- Job: a raised nose for a toy robot's flat face, pushed on by a child without tape or glue.
- Datum: middle of the lower edge of the nose's foot, on the face; x sideways, y up the face, z outward, in mm.
- Face: 0.5 thick, with one window from y 2.75 to 11.25. It is 14.7 wide at the bottom and 7.2 at the top, and the nose should hide it from the front.
- Room: the eyes begin 4 above y 0 and more than 10 to each side; behind the face, 10 is free.
- It should stand out about 10, to be seen from across a table.
- Load: only a child's fingers.
- Yearly number: 50,000.

Two sloping cheeks meeting at a ridge cover the window and need only one crease between them. That makes the nose a single small blank of 0.5 mm printed card, cut and creased on a steel-rule die.

The foot is 17 mm wide at the bottom and 2.4 mm at the top, over a height of 16.5 mm, so its edges follow the slanting sides of the window to within 0.1 mm. The cheeks are drawn to a sharp tip 11 mm out; the rounded crease along the ridge brings it back to 10.3 mm. The underside stays open, which saves a fold and a flap.

Each cheek has one tab that goes through the window and 4.5 mm behind the face. The tabs start 3 mm up and end 11 mm up. Barbs of 0.7 mm at both ends hook behind the card, with 0.3 mm to spare so that they open fully. The tabs taper toward their ends, which makes them easy to start in the window.

CAD program (build123d, mm):

```python
"""Nose."""

from math import atan2, degrees, radians, tan
from build123d import *

CARD = 0.5
CREASE = 0.5
FLAP = 8
CARD_PLAY = 0.3  # behind a barbed tab
NOSE_H = 16.5
NOSE_HALF = 8.5
NOSE_BRIDGE = 1.2
NOSE_OUT = 11
NOSE_TIP = 3
NOSE_TAB = (3, 11)
TUCK_L = 5
TUCK_BARB = 0.7


def area(corners):
    return sum(a[0] * b[1] - b[0] * a[1] for a, b in zip(corners, [*corners[1:], corners[0]])) / 2


def inset(corners, amounts):
    """An anticlockwise polygon with each edge moved in by its own amount."""
    ways = [(Vector(b) - Vector(a)).normalized() for a, b in zip(corners, [*corners[1:], corners[0]])]
    moved = []
    for k, corner in enumerate(corners):
        before, after = ways[k - 1], ways[k]
        moved.append(tuple(Vector(corner) + (after * amounts[k - 1] - before * amounts[k]) / before.cross(after).Z)[:2])
    return moved


class Card:
    """A face of a creased card or strip, given by the corners of its outer side. Further faces are folded from its edges."""

    def __init__(self, corners, out, rounds=None, thickness=CARD):
        self.plane = Plane(corners[0], x_dir=Vector(corners[1]) - Vector(corners[0]), z_dir=out)
        self.corners = [self.local(c) for c in corners]
        if area(self.corners) < 0:
            self.corners.reverse()
        self.rounds = [(self.local(c), r) for c, r in (rounds or {}).items()]
        self.thickness, self.setbacks, self.folds = thickness, [0] * len(corners), []

    def local(self, point):
        return tuple(self.plane.to_local_coords(Vector(point)))[:2]

    def edge(self, a, b, corners=None):
        """The number of the edge on which a and b lie, and its two ends."""
        miss = lambda k: sum(abs(area([self.corners[k], self.corners[(k + 1) % len(self.corners)], self.local(p)])) for p in (a, b))
        k = min(range(len(self.corners)), key=lambda k: round(miss(k), 3) * 1e6 + (Vector(self.corners[k]) - Vector(self.local(a))).length)
        corners = corners or self.corners
        return k, *(self.plane.from_local_coords(corners[i % len(corners)]) for i in (k, k + 1))

    def fold(self, *corners, radius=CREASE, rounds=None):
        """A new face whose first two corners lie on an edge of this one."""
        a, b, c = map(Vector, corners[:3])
        k, start, end = self.edge(a, b)
        along = (end - start).normalized()
        onward = along.cross(self.plane.z_dir)
        turned = (c - a - along * (c - a).dot(along)).normalized()
        angle = degrees(atan2(-turned.dot(self.plane.z_dir), turned.dot(onward)))  # positive: away from the outer side
        face = Card(corners, turned.cross(along), rounds, self.thickness)
        self.setbacks[k] = face.setbacks[face.edge(a, b)[0]] = (radius + self.thickness * (angle > 0)) * tan(radians(abs(angle) / 2))
        self.folds.append((face, a, b, angle, radius))
        return face

    def flap(self, a, b, way, width=FLAP, short=(2, 2)):
        """A tape flap with mitred ends, folded toward way from the edge between a and b, less short at each end."""
        a, b, way = Vector(a), Vector(b), Vector(way).normalized() * width
        along = (b - a).normalized()
        a, b = a + along * short[0], b - along * short[1]
        mitre = along * min(width, (b - a).length / 4)
        return self.fold(a, b, b + way - mitre, a + way + mitre)

    def flat_part(self):
        """What stays flat between the folds."""
        with BuildSketch() as flat:
            Polygon(*inset(self.corners, self.setbacks), align=None)
            for corner, radius in self.rounds:
                fillet(flat.vertices().sort_by_distance(corner)[0], radius)
        return self.plane * flat.sketch

    def creases(self):
        """Each fold: the face beyond it, the two ends of the line where it leaves this face, its angle and its inner radius."""
        for face, a, b, angle, radius in self.folds:
            _, start, end = self.edge(a, b, inset(self.corners, self.setbacks))
            along = (end - start).normalized()
            beyond = sorted((p - start).dot(along) for p in face.edge(a, b, inset(face.corners, face.setbacks))[1:])
            yield face, start + along * max(beyond[0], 0), start + along * min(beyond[1], (end - start).length), angle, radius

    def solid(self):
        inward = -self.plane.z_dir
        with BuildPart() as card:
            extrude(self.flat_part(), self.thickness, dir=inward)
            for face, start, end, angle, radius in self.creases():
                section = Face(Wire.make_polygon([start, end, end + inward * self.thickness, start + inward * self.thickness]))
                axis = Axis(start + inward * (radius + self.thickness), end - start) if angle > 0 else Axis(start - inward * radius, start - end)
                revolve(section, axis, abs(angle))
                add(face.solid())
        return card.part


def tuck(face, a, b):
    """A barbed tab from the edge a to b, pushed through a slot in the card that lies under z = 0."""
    a, b = Vector(a), Vector(b)
    barb, neck, tip = (b - a).normalized() * TUCK_BARB, -CARD - CARD_PLAY, -TUCK_L
    at = lambda p, z: (p.X, p.Y, z)
    return face.fold(a, b, at(b, neck), at(b + barb, neck), at(b - 2 * barb, tip), at(a + 2 * barb, tip), at(a - barb, neck), at(a, neck))


def nose_foot(side, up):
    """A point on the line where a cheek of the nose meets the face."""
    return side * (NOSE_HALF + (NOSE_BRIDGE - NOSE_HALF) * up / NOSE_H), up, 0


def nose_card():
    tip = Vector(0, NOSE_TIP, NOSE_OUT)
    (wing, root), (far_wing, far_root) = [[Vector(nose_foot(side, up)) for up in (0, NOSE_H)] for side in (1, -1)]
    top = Vector(0, NOSE_H * NOSE_HALF / (NOSE_HALF - NOSE_BRIDGE), 0)  # where the ridge would meet the face
    bridge = tip + (top - tip) * (NOSE_H - NOSE_TIP) / (top.Y - NOSE_TIP)
    left = Card([bridge, tip, wing, root], (wing - tip).cross(root - tip))
    right = left.fold(bridge, tip, far_wing, far_root)
    for side, cheek in (1, left), (-1, right):
        tuck(cheek, *(nose_foot(side, up) for up in NOSE_TAB))
    return left


with BuildPart() as nose:
    add(nose_card().solid())

result = nose.part
```
